- Raises the lid of a pocket compass when its catch lets go.
- Datum: hinge pin axis. The pin is 2.5 mm in diameter.
- Length free on the pin, between the lid's knuckles: 9.4 mm.
- Fixed face: flat, 2.3 mm below the axis, running 6.6 mm toward the case's centre. The coil must clear it.
- Moving face: the lid's underside, 4.68 mm above the axis when shut.
- The lid turns 115° from shut to its stop. Its weight gives 22 N mm when shut, falling to nothing when upright.
- The lid should still feel a little push at its stop.
- A compass needle's point passes within 16 mm of the pin: avoid strongly magnetic material.
- Dry, with some hand moisture. 2,000 a year.

To lift 22 N mm with something over for friction I aim at 35 N mm shut. A torsion coil on the pin uses the space already there. The shut lid winds it 120°, so 5° of wind remains at the 115° stop.

The coil below gives 37.6 N mm, and its 0.7 mm wire then sees 32 × 37.6 / (π × 0.7³) = 1,120 MPa. That is beyond what I would ask of bronze, and carbon steel would disturb the needle, so I take hard 316 stainless. It stays nearly non-magnetic when hard-drawn, but the compass has to be checked with it fitted.

The coil has 11.4 turns at 3.35 mm mean diameter when shut, which is 3.45 mm free. It is 9.0 mm long in the 9.4 mm gap and 4.05 mm outside. Shutting the lid winds it tighter, so the bore is smallest then: 2.65 mm, 0.075 mm clear of the pin all round. The legs push one end of the coil down hard against the pin, and the pin itself can lie 0.05 mm low in its 2.6 mm knuckle bores. Even so, the coil clears the fixed face by 0.15 mm shut and, unwound a little, by 0.05 mm open. A 3.6 mm coil would give just the 35 N mm, but it has 0.2 mm of play on the pin. Pushed down in the same way it would rub on the fixed face, short of room by 0.1 mm shut and 0.2 mm open. The smaller coil lifts 35 × 3.6 / 3.35 = 37.6 N mm, at a stress that hard 316 wire still bears. Each leg is 6 mm long and presses on its face with its tip.

CAD program (FreeCAD, mm):

```python
"""Lift spring, drawn as the shut lid winds it; free, its legs stand 120 degrees further apart."""

import FreeCAD as App
import Part
from FreeCAD import Vector
from math import asin, atan2, cos, degrees, hypot, radians, sin

HEIGHT = 16.5
LID_T = 1.52
HINGE_Z = 10.3
LEDGE_Z = -2.3
LIFT_WIRE, LIFT_R, LIFT_PITCH, LIFT_COILS, LIFT_LEG = 0.7, 1.675, 0.73, 11, 6  # on the hinge pin; the radius keeps the coil off the fixed face, even hard against the pin


def leg_slope(z):
    """The angle at which a leg of the lift spring leaves its coil to touch a face so far above or below the pin."""
    return degrees(asin((z - LIFT_WIRE / 2) / hypot(LIFT_LEG, LIFT_R)) - atan2(LIFT_R, LIFT_LEG))


LIFT_SLOPES = leg_slope(-LEDGE_Z), leg_slope(HEIGHT - LID_T - HINGE_Z)
LIFT_WIND = 360 * LIFT_COILS + 180 - sum(LIFT_SLOPES)


def lift_line():
    """Wound about x: from the tip on the fixed face to the tip under the lid."""
    length = LIFT_PITCH * LIFT_WIND / 360
    side = App.Rotation(Vector(0, 1, 0), Vector(0, 0, 1), Vector(1, 0, 0))
    turn = App.Rotation(Vector(0, 0, 1), LIFT_SLOPES[0] - 90)
    helix = Part.makeHelix(LIFT_PITCH, length, LIFT_R)
    helix.Placement = App.Placement(Vector(-length / 2, 0, 0), side * turn)
    coil = helix.Edges[0]
    low, high = (
        Vector(0, -LIFT_LEG * cos(radians(slope)), -LIFT_LEG * sin(radians(slope)))
        for slope in (LIFT_SLOPES[0], -LIFT_SLOPES[1])
    )
    start, end = coil.valueAt(coil.FirstParameter), coil.valueAt(coil.LastParameter)
    return [Part.makeLine(start + low, start), coil, Part.makeLine(end, end + high)]


line = lift_line()
path = Part.Wire(line)
tip = line[0].valueAt(line[0].FirstParameter)
along = line[0].tangentAt(line[0].FirstParameter)
profile = Part.Wire(Part.makeCircle(LIFT_WIRE / 2, tip, along))
spring = path.makePipeShell([profile], True, True)

result = spring
Part.show(result)
```
